The left flank of a delivery robot's cabin needs a cover that a dealer can take off from the rear once the back shell is away. Distances: x from the centreline, y rearward from the drive axle, z from the floor, in mm.

- Around it: front frame ending at y -172, its side wall 3 thick with the outside at x 195; rear shell from y 132; skirt up to z 434; head from z 960.
- Inside: two upright posts, outer faces at x 181, centred at y -55 and 120, each 20 wide.
- Rear fixing: a panel whose rear face is at y 131.5, with screw points for 3.5 mm tapping screws at x 173, z 480, 740 and 888.
- Open door leaves stand beside it, so nothing may pass x 210.
- People lean on it. No screw may show.
- 2,000 a year.

Hidden fixings and removal from the rear decide the shape. Three tongues, 18 mm wide and 1.8 thick, reach 6 mm ahead of the front edge and hook behind the front frame's wall. At the back three tabs lie against the panel. Their slots are open toward the middle of the cabin, so the shell moves in sideways and then forward, and three screws behind the rear shell hold it.

It is moulded in ABS with a 2.5 mm wall, 303 x 524 mm, which leaves seams of 0.5 mm at front and rear and 1 mm above and below. A panel that size would give under a leaning guest, so six hollow bosses stand on the two posts and carry the push into the frame. They do not carry the front edge: it overhangs the front post by 116 mm, and the tongues, inside the frame's wall, hold it only against a pull outward. With nothing behind it, a hand that presses 100 N on 100 mm of it between the door motors bends the flat 46 mm ahead of the swelling in by about 11 mm (ABS, 2300 N/mm²); at the motors, z 500 to 525 and 770 to 795, it meets their cases at x 191.5 after 1 mm. So the front frame's designer is asked for twelve level ribs inside its side wall, for this edge to rest on: 1.8 mm thick and 6 mm deep, running from the frame's face back to y -168, with their outer edges at x 192.3 where they pass behind the shell. At z 450, 495, 534, 580, 625, 670, 715, 760, 804, 850, 905 and 950 they clear the tongues, the motors and the motors' brackets. On ribs at most 55 mm apart the same hand bends the edge in by about 1 mm. The shell is drawn to suit: behind its front edge the inner face is flat, at x 192.5, and slides forward over the ribs with 0.2 mm to spare. The frame still lacks these ribs, and must get them before the shell is made; until then the edge is not carried.

The outside is flush with the front frame at x 195, with a softly edged swelling of 9 mm over most of its height. That reaches 204, clear of the open doors.

CAD program (build123d, mm):

```python
"""Left side shell, left as seen from the front: drawn as the right one, then mirrored to negative x."""

import math
from functools import cache
from build123d import *

THIN = 1.52
WALL = 2.5
HEAVY_WALL = 3
DRAFT = 1
LOW_DRAFT = 0.6
SEAM = 1
CLEAR = {2.9: 3.3, 3: 3.4, 3.5: 4.1, 4: 4.5, 5: 5.5, 6: 6.6}
WIDTH = 450
CABIN_HALF = 195
CABIN_FRONT = -192
CABIN_Z = 434
HEAD_Z = 960
FRAME_DEPTH = 20
SHELL_SEAM_Y = 132
SWELL, SWELL_Y, SWELL_TOP = 9, (-125, 100), 860
UPRIGHT = (16, 20)
UPRIGHT_X = 173
UPRIGHT_YS = (-55, 120)
UPRIGHT_OUT = UPRIGHT_X + UPRIGHT[0] / 2
SIDE_SCREW_ZS = (480, 740, 888)
TONGUE_T = 1.8
TAB_W = 18
BACK_Y = UPRIGHT_YS[1] + UPRIGHT[1] / 2


def patch(plane, centres, width, height=None, radius=0):
    """Circles, or rectangles with round corners, on a plane."""
    with BuildSketch(plane) as sketch:
        with Locations(*centres):
            if height is None:
                Circle(width / 2)
            elif radius >= min(width, height) / 2:
                SlotOverall(max(width, height), min(width, height), rotation=90 * (height > width))
            elif radius:
                RectangleRounded(width, height, radius)
            else:
                Rectangle(width, height)
    return sketch.sketch


def figure(plane, points, radius=0):
    """A polygon on a plane, all corners rounded alike."""
    clockwise = sum(a[0] * b[1] - a[1] * b[0] for a, b in zip(points, points[1:] + points[:1])) < 0
    with BuildSketch(plane) as sketch:
        Polygon(*(points[::-1] if clockwise else points), align=None)
        if radius:
            fillet(sketch.vertices(), radius)
    return sketch.sketch


def pierce(sketch, reach=600):
    """Cuts the sketch through the piece that is being built, reach to each side."""
    extrude(sketch, amount=reach, both=True, mode=Mode.SUBTRACT)


def turned(profile):
    """A solid of revolution about z from (radius, z) corners."""
    with BuildPart() as part:
        revolve(figure(Plane.XZ, profile), Axis.Z)
    return part.part


def slope(length, angle=DRAFT):
    return length * math.tan(math.radians(angle))


def bosses(plane, centres, height, outside, bore, seat=0):
    """Hollow bosses whose mouths lie on plane; the bore is straight over seat. Here they take no screws."""
    lean = slope(height, LOW_DRAFT)
    mouth = [(bore / 2, seat)] if seat else []
    with BuildPart() as part:
        with Locations(plane), Locations(*centres):
            add(turned([*mouth, (bore / 2, 0), (outside / 2, 0), (outside / 2 + lean, height), (bore / 2 - slope(height - seat, LOW_DRAFT), height)]))
    return part.part


@cache
def side_body(inset=0):
    """The cabin's right side with its swelling, run on past the shell's edges."""
    face = Plane.YZ.offset(CABIN_HALF - inset)
    with BuildPart() as body:
        extrude(patch(face, [(0, 680)], 500, 800), amount=-80)
        extrude(patch(face, [(sum(SWELL_Y) / 2, SWELL_TOP - 260)], SWELL_Y[1] - SWELL_Y[0], 520, 50), amount=SWELL, taper=65)
        fillet(body.faces().sort_by(Axis.X)[-1].edges(), 25)
        fillet(body.faces().filter_by(Axis.X).sort_by(Axis.X)[1].inner_wires()[0].edges(), 25)
    return body.part


SIDE_EDGES, TONGUE_X = (CABIN_FRONT + FRAME_DEPTH + SEAM / 2, SHELL_SEAM_Y - SEAM / 2), CABIN_HALF - HEAVY_WALL - 0.4
TAB_Y = BACK_Y + THIN + WALL / 2 - slope(TONGUE_X - UPRIGHT_OUT, LOW_DRAFT)


def side_fixings():
    """Tongues that hook behind the front frame, and slotted tabs for the screws at the back."""
    (front, rear), level, step = SIDE_EDGES, Plane.YZ.offset(TONGUE_X), TONGUE_T / 2
    with BuildPart() as fixings:
        extrude(patch(level, [(TAB_Y, z) for z in SIDE_SCREW_ZS], WALL, TAB_W), amount=UPRIGHT_X - 6 - TONGUE_X, taper=LOW_DRAFT)
        pierce(patch(Plane.XZ, [(UPRIGHT_X - 7, z) for z in SIDE_SCREW_ZS], 20, CLEAR[4], 3))
        extrude(patch(level, [(front - 3, z) for z in SIDE_SCREW_ZS], 6, TAB_W), amount=-TONGUE_T)
        extrude(patch(level.offset(-TONGUE_T), [(y, z) for y in (front + step, rear - step) for z in SIDE_SCREW_ZS], TONGUE_T, TAB_W), amount=TONGUE_T + 2)
    return fixings.part


@cache
def make_right_side_shell():
    (front, rear), low, high = SIDE_EDGES, CABIN_Z + SEAM, HEAD_Z - SEAM
    with BuildPart() as shell:
        add(bosses(Plane.YZ.offset(UPRIGHT_OUT), [(y, z) for y in UPRIGHT_YS for z in SIDE_SCREW_ZS], 30, 8, 5))  # stand on the uprights
        add(side_body(WALL / 2), mode=Mode.INTERSECT)
        with BuildPart():
            add(side_body())
            add(side_body(WALL), mode=Mode.SUBTRACT)
            extrude(figure(Plane.YZ, [(front, low), (rear, low), (rear, high), (front, high)]), amount=WIDTH, mode=Mode.INTERSECT)
        add(side_fixings())
    return shell.part


piece = make_right_side_shell()

with BuildPart() as twin:
    add(piece)
    mirror(about=Plane.YZ, mode=Mode.REPLACE)

result = twin.part
```
